A pipe camera has ten LEDs in a ring round its lens, all behind one front glass, and stray light off that glass spoils the picture. We need a piece between circuit board and glass that prevents it. 200 a year, in a dry housing.

Heights are from the board's front face. The board is 52 mm round with a 25 mm hole; the 22 mm lens comes through to 3.9 mm. The LEDs and two 5 mm lasers, the lasers opposite each other, share a 41 mm circle at 30 degree steps. Each LED gets a 5.5 x 4 mm light guide. Two M2 screws on a 46 mm circle, 75 degrees from the lasers, hold board and part together.

The housing's bore is 52.6 mm and ends at 3.8 mm. The glass, 56 x 3, lies at 5.4 on an O-ring of 52 mm bore, which needs support from inside. At 10 m depth water pushes 250 N on the glass.

The hood fills nearly the whole height, 5.2 of 5.4 mm. The glass normally floats on its O-ring. Under water it squeezes that ring, and comes to rest on the hood after 0.2 mm at most; bending alone, about 0.02 mm at 10 m, would not take it there. The 52.5 mm outside fits the bore, and above the housing's edge it is the O-ring's inner wall.

Between the 23 mm lens bore and the LEDs stands a solid wall, so light can't cross to the lens below the glass. A ring-shaped recess, 2 mm deep, makes room for the LEDs. From it twelve 5.5 mm holes lead forward, ten for light guides and two for lasers.

The M2 heads are sunk 2.3 mm. They are 2 mm high themselves, so in a 2 mm counterbore they would end flush with the face that the glass comes to rest on, and one 0.1 mm too shallow would put the glass on steel. Now they lie 0.3 mm under that face, and 0.9 mm of aluminium is left under the heads. I turn it from 6061, drill it and anodise it black to swallow reflections. Plastic would need a mould or the same machining.

CAD program (FreeCAD, mm):

```python
"""Lens hood. Backs the glass under water, is the inner wall of its O-ring's groove, and walls the lens off from the LEDs.

z points toward the glass; the board's front face is at z = 37.6.
"""

import math

import FreeCAD as App
import Part
from FreeCAD import Vector

CLEAR = {2: 2.2, 2.5: 2.7, 3: 3.4, 4: 4.5, 5: 5.5, 6: 6.6}
SINK = {2: 4.2, 2.5: 5, 3: 6, 4: 8, 5: 9.5, 6: 11}
BOARD_T = 1.6
BEZEL_END = 48
FRONT_GLASS = (56, 3)
LENS_PORT = 23
LED_PORT = 5.5
LED_PCD = 41
LED_PORTS = 12
HOOD_ROOM = (26.4, 49, 2)
RING_D = 52
RING_Z = 36
RING_PCD = 46
RING_TURN = 75
DOWN = Vector(0, 0, -1)


def up(z):
    return Vector(0, 0, z)


def ring(pcd, count, z, start=0):
    angles = [math.radians(start + 360 * k / count) for k in range(count)]
    return [Vector(pcd / 2 * math.cos(a), pcd / 2 * math.sin(a), z) for a in angles]


def drill(shape, places, d, depth):
    return shape.cut([Part.makeCylinder(d / 2, depth, p, DOWN) for p in places])


def counterbore(shape, places, m, depth, sink):
    shape = drill(shape, places, CLEAR[m], depth)
    return drill(shape, places, SINK[m], sink)


RING_SCREWS = ring(RING_PCD, 2, 0, RING_TURN)
FRONT_GLASS_Z, HOOD_Z, HOOD_D, HOOD_SINK = BEZEL_END - 2 - FRONT_GLASS[1], RING_Z + BOARD_T, RING_D + 0.5, 2.3  # sink: keeps the 2 mm screw heads 0.3 clear of the glass's rest
HOOD_TOP = FRONT_GLASS_Z - 0.2

hood = Part.makeCylinder(HOOD_D / 2, HOOD_TOP - HOOD_Z, up(HOOD_Z))
hood = hood.cut(Part.makeCylinder(LENS_PORT / 2, HOOD_TOP - HOOD_Z, up(HOOD_Z)))
room = Part.makeCylinder(HOOD_ROOM[1] / 2, HOOD_ROOM[2], up(HOOD_Z))
room = room.cut(Part.makeCylinder(HOOD_ROOM[0] / 2, HOOD_ROOM[2], up(HOOD_Z)))
hood = hood.cut(room)
hood = drill(hood, ring(LED_PCD, LED_PORTS, HOOD_TOP), LED_PORT, HOOD_TOP - HOOD_Z)
hood = counterbore(hood, [s + up(HOOD_TOP) for s in RING_SCREWS], 2, HOOD_TOP - HOOD_Z, HOOD_SINK)

result = hood
Part.show(result)
```
